Four points on the upper sides of a transformer tank take crane slings, hung from a spreader frame. Design one of them.
- Welded to an upright pad, 140 mm wide, on the tank's side, and to the underside of a rim that juts 22 mm beyond the pad's face.
- Below it, a stiffening belt begins 230 mm under the rim. The roof line allows 88 mm out from the pad.
- The sling is hooked on from below, without a shackle pin or loose parts, and must not slip off sideways when slack.
- Vertical pull 26 kN at the worst corner. If only two diagonal slings draw tight, it may double.
- Stays on the unit outdoors, painted after welding.
- 800 a year, the same piece at every corner.

A hook that opens downward answers the loose-parts rule: the sling goes in from below, and a 40 mm prong outside the throat stops it slipping off sideways, as long as it sags less than that when slack. It is plasma cut from 20 mm S235 plate and needs no bending or drilling.

The throat is 38 mm wide with 18 mm corner radii, so its roof is nearly a half circle. The pull acts 19 mm outside the throat's inner edge, where 80 mm of plate stands above. At 52 kN the bending stress is 52,000 × 19 / (20 × 80² / 6) = 46 MPa. The rounding of the throat's edges takes less than 3% off the section modulus, which leaves the stress under 48 MPa.

The back is 190 mm tall, with a 12 mm wide leg running down below the throat. This lengthens the weld on the pad. The top edge is flat and meets the rim.

The hook stands out 72 mm, inside the roof line. Its outer corners are rounded at 10 mm to spare slings and hands, all but the blunt one beside the rim. The loaded sling bends round the throat's edges on both faces of the plate, and square ones can cut it. They are rounded to 5 mm before the lug is welded on, and a textile sling needs a sleeve there even so.

This rounding runs from the leg's foot through the throat and round the prong. It ends at the blunt corner, 3 mm outside the rim, so the plate's edges stay square for the weld there. On the leg it leaves 7 mm of flat face beside the pad for the weld.

The model, in FreeCAD:

```python
"""Lifting lug. x runs out from the pad's face, and y up from the back's lower end; the rim's underside is at y = LUG_H."""

import FreeCAD as App
import Part
from FreeCAD import Vector

LUG_T = 20
LUG_H = 190
LUG_THROAT_R = 18
LUG_R = 10
LUG_EDGE_R = 5  # on both faces, where the loaded sling bends round the plate
LUG_ROOF = (31, 110)  # middle of the throat's roof
LUG_OUTLINE = [(0, 0), (12, 0), (12, 110), (50, 110), (50, 70), (72, 70), (72, 150), (32, LUG_H), (0, LUG_H)]


def edges_at(shape, corners):
    """Edges whose middle lies at the given outline points; at a corner, that is the edge through the plate's thickness."""
    return [e for e in shape.Edges if (round(e.CenterOfMass.x), round(e.CenterOfMass.y)) in corners]


hook = Part.makePolygon([Vector(x, y, -LUG_T / 2) for x, y in LUG_OUTLINE + LUG_OUTLINE[:1]])
p = Part.Face(hook).extrude(Vector(0, 0, LUG_T))
p = p.makeFillet(LUG_THROAT_R, edges_at(p, LUG_OUTLINE[2:4]))
p = p.makeFillet(LUG_R, edges_at(p, LUG_OUTLINE[4:7]))
# From the roof this runs on along all tangent edges, and the sharp corner beside the rim ends it short of the weld
p = p.makeFillet(LUG_EDGE_R, edges_at(p, [LUG_ROOF]))

result = p
Part.show(result)
```
